- Seals the filler cap of a 10 L spray tank, opened at every refill.
- Datum: the neck's axis and rim, in mm.
- The neck is blow-moulded plastic with a trimmed rim, 95 outside and 89 inside, so it isn't perfectly flat.
- The cap's flat roof stops 1.6 above the rim when screwed home. Its inner wall just under the roof is 95.4 across.
- The seal must stay in the cap when the cap is off and turned over.
- Liquid: water-based crop sprays, splashing but with no pressure beyond the tank's own head.
- Fingers in gloves, grit, sun.
- 3,000 a year, plus spares.

A flat ring does this job, cut from 2 mm EPDM sheet on a steel-rule die. EPDM suits water-based sprays and sunlight.

The thickness comes from the 1.6 mm gap: 2 mm of rubber is squeezed by a fifth, or 0.4 mm, which also takes up an uneven trimmed rim.

The outside is 95.8 mm, 0.4 mm larger than the cap's inner wall, so the ring holds itself in the cap without glue and can be pulled out when worn. The bore is 86 mm. It reaches 1.5 mm inside the neck, so the rim's full 3 mm width always bears on rubber, even when the cap sits slightly off centre.

The part in OpenSCAD (millimetres):

```openscad
// Filler gasket, uncompressed, about the neck's axis. z = 0 is its top face, against the cap's roof; the neck's rim is at z = -1.6 when the cap is screwed home.

$fn = 192;

eps = 0.01;

NECK_D = 95;

FILLER_GASKET = [NECK_D + 0.8, NECK_D - 9];

module tube(d, bore, z0, z1) {
    translate([0, 0, z0])
        difference() {
            cylinder(d = d, h = z1 - z0);
            translate([0, 0, -eps])
                cylinder(d = bore, h = z1 - z0 + 2 * eps);
        }
}

// 2 mm sheet, which the cap squeezes by a fifth.
module gasket(outside, bore) {
    tube(outside, bore, -2, 0);
}

gasket(FILLER_GASKET[0], FILLER_GASKET[1]);
```
